The soft lower jaw of an animal figure slips from the front over a steel frame and is glued to it; 20 are needed a year. From the hinge axis the frame is a U of 12 mm rod lying 12 mm below, 68 mm wide outside at its nose 291 mm ahead and 107 mm wide at 60 mm ahead, with hinge parts reaching up to 59 mm out from the middle at the axis and a lever and a hanger rising from them. A gum sheet lies on top on a plane that passes 42 mm above the axis at 220 mm ahead and rises 19° to the rear, up to a throat sheet 50 mm above the axis; the mouth is 202 mm wide at the back and 194 mm between the soft cheek linings, which stand 110 to 230 mm ahead of the axis, and the back teeth press down with 82 N.

The jaw must be soft outside, firm on its frame and able to go on from the front. It is cast in foam between a left and a right mould half, round a core that draws out at the back.

The core leaves a flat slot for the U. The slot is 10 mm high for the 12 mm rod, so the foam grips it by 1 mm above and below. It widens toward the rear as the frame does, and that lets the core out. Behind it, a pocket 132 mm wide clears the hinge parts and is open above for lever and hanger.

The body is 390 mm long and up to 196 mm wide, which leaves 3 mm each side at the back of the mouth. Between the cheek linings a jaw 193 mm wide would have only 0.5 mm each side, too little for cast foam to swing without rubbing. From 60 mm ahead of the axis forward it is therefore at most 188 mm wide, which leaves 3 mm there too. At the jaw's widest line, 28 to 32 mm of foam remains beside the pocket. The top is cut to the two planes on which the gum and throat sheets are glued.

The part in CadQuery (millimetres):

```python
"""Jaw hide."""

import math
import cadquery as cq

PLATE = 4
JAW_ROD = 12
JAW_ROD_Z = -12
BUSH_FLANGE = 2
BARREL = 70
FORK_IN = BARREL / 2 + BUSH_FLANGE + 0.5
FORK_OUT = FORK_IN + PLATE
JAW = [(-370, 10, -20, -4, -12, 2, 2), (-362, 34, -34, 16, -10, 2.4, 2.2), (-340, 54, -48, 36, -8, 3, 2.4), (-285, 78, -66, 64, 6, 3.5, 2.4),
       (-220, 94, -74, 86, 16, 4, 2.4), (-150, 94, -74, 92, 10, 4, 2.7), (-60, 94, -78, 92, 0, 4, 3.2), (20, 98, -84, 92, 0, 4, 3.6)]  # about its pivot, shut; a half width of 94 clears the cheek linings by 3
LOWER_GUM = cq.Plane(origin=(-220, 0, 42), xDir=(1, 0, 0.35), normal=(-0.35, 0, 1))  # about the jaw's pivot
JAW_TOP = 50
GRIP = 1


def running(steps):
    """The running total of steps, from 0."""
    run = [0]
    for step in steps:
        run.append(run[-1] + step)
    return run


def blend(rows, pitch):
    """Rows about pitch apart, on curves that pass through the given ones and never overshoot them."""
    steps = [math.hypot(b[0] - a[0], max(abs(v - u) for u, v in zip(a[1:4], b[1:4]))) for a, b in zip(rows, rows[1:])]
    rates = [[(v - u) / h for u, v in zip(a, b)] for a, b, h in zip(rows, rows[1:], steps)]
    slopes = [rates[0], *([2 * p * q / (p + q) if p * q > 0 else 0 for p, q in zip(a, b)] for a, b in zip(rates, rates[1:])), rates[-1]]
    run = running(steps)

    def row(s):
        k = min(sum(r <= s for r in run), len(steps)) - 1
        t, h = (s - run[k]) / steps[k], steps[k]
        return tuple((1 + 2 * t) * (1 - t) ** 2 * a + t * (1 - t) ** 2 * h * p + t * t * (3 - 2 * t) * b + t * t * (t - 1) * h * q
                     for a, b, p, q in zip(rows[k], rows[k + 1], slopes[k], slopes[k + 1]))

    count = math.ceil(run[-1] / pitch)
    return [row(run[-1] * k / count) for k in range(count + 1)]


def flank(row, count):
    """Points at even steps down the left half of a row's outline, from the spine to the belly."""
    x, half, z0, z1, mid, above, below = row
    fine = []
    for k in range(361):
        s, c = math.sin(math.radians(k / 2)), math.cos(math.radians(k / 2))
        high, n = (z1 - mid, above) if c > 0 else (mid - z0, below)
        r = (abs(s) ** n + abs(c) ** n) ** (-1 / n)
        fine.append(complex(half * r * s, mid + high * r * c))
    run = running(abs(b - a) for a, b in zip(fine, fine[1:]))
    points = [(x, 0, z1)]
    for k in range(1, count):
        s = run[-1] * k / count
        i = sum(r <= s for r in run) - 1
        p = fine[i] + (fine[i + 1] - fine[i]) / (run[i + 1] - run[i]) * (s - run[i])
        points.append((x, -p.real, p.imag))
    return [*points, (x, 0, z0)]


def outline(row, count):
    """A row's closed outline: a spline down the left side and its mirror image back up the right."""
    left = [cq.Vector(*p) for p in flank(row, count)]
    right = [cq.Vector(p.x, -p.y, p.z) for p in reversed(left)]
    # square to the middle plane at the spine and the belly
    spine, belly = cq.Vector(0, left[1].y, 0), cq.Vector(0, -left[-2].y, 0)
    pace = [float(i) for i in range(count + 1)]
    return cq.Wire.assembleEdges([
        cq.Edge.makeSpline(left, tangents=[spine, belly], parameters=pace, scale=False),
        cq.Edge.makeSpline(right, tangents=[belly, spine], parameters=pace, scale=False),
    ])


def patches(rows, pitch, section):
    """Lofts through rows, in bands of twelve steps. Close sections at its ends let each band flow into the next."""
    fine = blend(rows, pitch / 8)
    count = round(len(fine) / 8 / 12)
    marks = [round(k * (len(fine) - 1) / count) for k in range(count + 1)]
    bands = [sorted({a + 1, a + 4, b - 4, b - 1, *(round(a + (b - a) * k / 12) for k in range(13))}) for a, b in zip(marks, marks[1:])]
    return [cq.Solid.makeLoft([section(fine[k]) for k in band]) for band in bands]


def body(rows, pitch, count):
    """A loft along x through rows: the sides of all bands, and a cap at each end."""
    bands = patches(rows, pitch, lambda row: outline(row, count))
    sides = [face for band in bands for face in band.Faces() if face.geomType() != "PLANE"]
    caps = [cq.Workplane(obj=bands[0]).faces("<X").val(), cq.Workplane(obj=bands[-1]).faces(">X").val()]
    return cq.Workplane(obj=cq.Solid.makeSolid(cq.Shell.makeShell([*sides, *caps])))


def jaw_form():
    above_gum = cq.Workplane(LOWER_GUM).rect(800, 400).extrude(200)
    above_top = cq.Workplane("XY").workplane(offset=JAW_TOP).rect(1000, 400).extrude(200)
    return body(JAW, 16, 14).cut(above_gum).cut(above_top)


def jaw_cores():
    """The pocket that slips over the jaw's frame, open above at the pivot."""
    return (
        cq.Workplane("XY")
        .workplane(offset=JAW_ROD_Z)
        .polyline([(-293, -33), (-60, -FORK_OUT - 11), (-60, FORK_OUT + 11), (-293, 33)])
        .close()
        .extrude(JAW_ROD / 2 - GRIP, both=True)
        .union(cq.Workplane("XY", origin=(-80, 0, -40)).box(200, 132, 120, centered=(False, True, False)))
    )


hide = jaw_form().cut(jaw_cores())

result = hide
```
